- Job: outer housing and mounting frame of a double-acting air cylinder at 0.7 MPa. Datum: front face and rod axis; 135 mm to the rear face.
- Inside: two round heads, 43.9 mm, sealed by 41.5 x 1.5 O-rings 5.5 mm to each side of each port. Both heads must share one axis.
- Each head bears outward on a DIN 472 44 x 1.75 circlip whose outer face lies 1.8 mm below the end face; up to 1.3 kN.
- Both ends: four M6 x 1, 10 mm deep, on a 40 mm square.
- One side: M5 x 0.8 air ports, 39 mm from the front and 11.6 mm from the rear, 11.5 mm off the axis.
- Other three sides: grooves for slide-in switches, 5.4 mm mouth, 7.1 mm inside, 4.4 mm deep.
- Room: 55 x 55 mm. Surroundings: -20 to +90 °C, dry air.
- 1,500 a year, in several lengths.

Undercut grooves along the whole length, and several lengths a year, call for an extrusion sawn to size. I use 6063-T6, 50 mm square, anodised black. The core is extruded at 43 mm and bored through to 44 mm in one chucking, so both heads share one axis.

I place two grooves on each of the three sides, 27.4 mm apart. Their floors have 2.8 mm corner radii. Square corners would cut into both the 46.5 mm circlip groove and the M6 threads; rounded, they leave 0.7 mm at each, but the full 7.1 mm width remains only just under the lips.

The lip outside the circlip shears at 1,300 / (pi x 46.5 x 1.8) = 5 MPa. Its mouth tapers from 45.6 mm to lead the O-rings in. The bore widens to 45 mm at the ports and ramps up behind the circlip grooves, so that a slope, not an edge, squeezes the rings again. The ports' offset gives them 5.7 mm of wall at the hole's centre, where a port on the centre line would have 2.5 mm.

CAD program (CadQuery, mm):

```python
"""Body. Front face at z = 0, rear face at z = -LENGTH."""

from math import radians, tan
import cadquery as cq

STROKE = 25
M5 = 5
M6, M6_PITCH = 6, 1
M6_DRILL = M6 - M6_PITCH
M5_SINK, M6_SINK = 5.6, 6.5
CARBIDE_POINT = 140
EDGE = 0.3  # broken edges
SIDE = 50
LENGTH = 110 + STROKE
CORNER_R = 5
SLOT_PITCH = 27.4
SLOT_MOUTH, SLOT_W, SLOT_DEPTH = 5.4, 7.1, 4.4
SLOT_LIP, SLOT_LIP_ROOT, SLOT_FLOOR_R, SLOT_LIP_R = 0.9, 1.4, 2.8, 0.3  # the lips slope underneath, and their edges are rounded
SLOT_SIDES = (0, 90, 180)  # top, left, bottom
MOUNT_PITCH = 40  # four M6 in each end face
MOUNT_DEPTH, MOUNT_DRILL_DEPTH = 10, 13.5
PORT_FRONT, PORT_REAR = 39, 11.6  # ports for M5 x 0.8 air fittings, each from its own end face
PORT_FROM_EDGE, PORT_DEPTH = 13.5, 10  # off centre, where the wall is thick enough for the thread
PORT_OFFSET = SIDE / 2 - PORT_FROM_EDGE
MOUTH_D, MOUTH_L, CLIP_LAND = 45.6, 1.4, 1.8  # the mouth narrows at 30 degrees, to lead the O-rings in and give the circlip its full shoulder
SEAT_D, CLIP_GROOVE_D, CLIP_GROOVE_W = 44, 46.5, 1.85  # bore and groove for a DIN 472 44 x 1.75 circlip; 0.7 of wall stays under the slots
RELIEF_D, RELIEF_W, RAMP = 45, 6, 1.3  # the bore widens at the ports and behind the grooves, so that the O-rings pass unhurt


def point_length(d, point=CARBIDE_POINT):
    """Length of a drill's point."""
    return d / 2 / tan(radians(point / 2))


def drill(d, depth, point=CARBIDE_POINT):
    """A blind hole down from z = 0, with the drill's point."""
    outline = [(0, 0), (0, -depth - point_length(d, point)), (d / 2, -depth), (d / 2, 0)]
    return cq.Workplane("XZ").polyline(outline).close().revolve(360, (0, 0, 0), (0, 1, 0))


def bore(d, depth, lead):
    """A flat-bottomed bore, or a thread at its major diameter, down from z = 0, with its lead-in."""
    outline = [(0, 0), (0, -depth), (d / 2, -depth), (d / 2, -lead), (d / 2 + lead, 0)]
    return cq.Workplane("XZ").polyline(outline).close().revolve(360, (0, 0, 0), (0, 1, 0))


def facing_down(z):
    return cq.Plane(origin=(0, 0, z), xDir=(1, 0, 0), normal=(0, 0, -1))


def slot_cutter():
    """One slot of the top side, at x = 0, over the whole length."""
    half = [(SLOT_W / 2, SLOT_DEPTH), (SLOT_W / 2, SLOT_LIP_ROOT), (SLOT_MOUTH / 2, SLOT_LIP), (SLOT_MOUTH / 2, 0), (SLOT_W / 2, 0), (SLOT_W / 2, -SLOT_LIP)]
    outline = [(x, SIDE / 2 - depth) for x, depth in half] + [(-x, SIDE / 2 - depth) for x, depth in reversed(half)]
    return (
        cq.Workplane("XY")
        .polyline(outline)
        .close()
        .extrude(-LENGTH)
        .edges("|Z")
        .edges("not <Y")
        .fillet(SLOT_LIP_R)
        .edges("|Z")
        .edges("<Y")
        .fillet(SLOT_FLOOR_R)
    )


def mouth_outline():
    """An end of the bore as (radius, depth below the end face): lead-in, lip, circlip groove, and the ramp behind it."""
    seat, groove, behind_clip = SEAT_D / 2, CLIP_GROOVE_D / 2, CLIP_LAND + CLIP_GROOVE_W
    return [
        (MOUTH_D / 2, 0),
        (seat, MOUTH_L),
        (seat, CLIP_LAND),
        (groove, CLIP_LAND),
        (groove, behind_clip),
        (RELIEF_D / 2, behind_clip),
        (seat, behind_clip + RAMP),
    ]


def relief_outline(port):
    """The bore's relief at a port as (radius, depth below the end face)."""
    seat, relief, half = SEAT_D / 2, RELIEF_D / 2, RELIEF_W / 2
    return [(seat, port - half - RAMP), (relief, port - half), (relief, port + half), (seat, port + half + RAMP)]


body = (
    cq.Workplane("XY")
    .rect(SIDE, SIDE)
    .extrude(-LENGTH)
    .edges("|Z")
    .fillet(CORNER_R)
    .faces("<Z or >Z")
    .edges()
    .chamfer(EDGE)
    .faces(">Z")
    .workplane(origin=(0, 0, 0))
    .hole(SEAT_D)
)

# The port side, +x, has no slots
slot = slot_cutter()
for side in SLOT_SIDES:
    for x in (-SLOT_PITCH / 2, SLOT_PITCH / 2):
        body = body.cut(slot.translate((x, 0, 0)).rotate((0, 0, 0), (0, 0, 1), side))

ends = ((cq.Plane.named("XY"), PORT_FRONT), (facing_down(-LENGTH), PORT_REAR))
mount = drill(M6_DRILL, MOUNT_DRILL_DEPTH).union(bore(M6, MOUNT_DEPTH, (M6_SINK - M6) / 2)).val()
for end, port in ends:
    # Mouth, port relief and circlip groove
    outline = mouth_outline() + relief_outline(port)
    profile = [(0, 0), *[(r, -depth) for r, depth in outline], (0, -outline[-1][1])]
    mouth = cq.Workplane("XZ").polyline(profile).close().revolve(360, (0, 0, 0), (0, 1, 0))
    body = body.cut(cq.Workplane(obj=mouth.val().moved(cq.Location(end))))
    # Mounting holes
    body = body.cut(
        cq.Workplane(end)
        .rarray(MOUNT_PITCH, MOUNT_PITCH, 2, 2)
        .eachpoint(lambda loc: mount.moved(loc), True)
    )

# Air ports
air_port = bore(M5, PORT_DEPTH, (M5_SINK - M5) / 2).val()
body = body.cut(
    cq.Workplane("YZ", origin=(SIDE / 2, 0, 0))
    .pushPoints([(PORT_OFFSET, -PORT_FRONT), (PORT_OFFSET, PORT_REAR - LENGTH)])
    .eachpoint(lambda loc: air_port.moved(loc), True)
)

result = body
```
